- A wall cabinet, 2,400 mm long, hides the steelwork above a robotic kitchen. This part is its lid, and the cabinet's weight hangs from it.
- The whole cabinet weighs up to 60 kg and stores nothing.
- It rests on two steel plates, 170 x 130 mm, each with four M8 threads at ±68 mm lengthwise and ±50 mm across. From the lid's front left corner, the plates' centres are at (208, 248) and (2,108, 248).
- The steelwork is welded, so the plates may be 1.5 mm out of place.
- The end panels leave 2,376 mm between the floors of their rebates; front to back there is 586 mm. Those rebates are cut to suit the lid's thickness.
- The cabinet's back, 18 mm thick and 284 mm high, is glued upright under the lid's rear edge. Its four fronts, 320 mm high, are glued to the front edge.
- Warm, steamy air below.
- 30 are needed each year.

The lid sits on the plates, so the cabinet's weight presses it down: 60 × 9.81 / 2 = 294 N on each. The screws only keep it in place. Between the plates the lid alone would sag by up to 5 × 0.248 × 1,900⁴ / (384 × 2,500 × 284,800) = 59 mm. But the back glued under it is 18 × 284³ / (586 × 18³) = 121 times as stiff, which brings this down to about 0.5 mm, and the fronts stiffen the other edge. That leaves a light duty for 18 mm MDF, which is also easy to glue into the end panels' rebates.

Steam swells plain MDF. The lid is therefore cut from the moisture-resistant grade and painted on its faces, its edges and in its holes, all but the strips that are glued.

I cut it as one rectangle, 2,376 x 586 mm, on the router. A joint in the middle would fall in the 1,900 mm span between the plates, where the lid bends most.

Eight 11 mm holes match the two screw patterns. Around an 8 mm screw they leave 1.5 mm in every direction, which is the welded frame's error. The cabinet can therefore be lined up by eye before tightening. A 16 mm washer still covers the hole when the screw stands at its edge.

The model, in CadQuery:

```python
"""Upper top."""

import cadquery as cq

RUN_X0 = -520
RUN_L = 2400
PANEL = 18
REBATE = 6
WALL_Y = 320
UPPER_FRONT_Y = -260
UPRIGHT_X = (-300, 1600)
HEAD_BOLT = (68, 50)
WAY_D = 11


def corners(x, y):
    return [(x, y), (-x, y), (-x, -y), (x, -y)]


UPPER_Y = UPPER_FRONT_Y + PANEL - REBATE
INNER_L = RUN_L - 2 * (PANEL - REBATE)
UPPER_D = WALL_Y + PANEL - UPPER_Y


def top_holes():
    """Wide enough for the welded frame's tolerance."""
    return [(at + x - RUN_X0 - PANEL + REBATE, y - UPPER_Y) for at in UPRIGHT_X for x, y in corners(*HEAD_BOLT)]


result = (
    cq.Workplane("XY")
    .box(INNER_L, UPPER_D, PANEL, centered=False)
    .faces(">Z")
    .workplane(origin=(0, 0, 0))
    .pushPoints(top_holes())
    .hole(WAY_D)
)
```
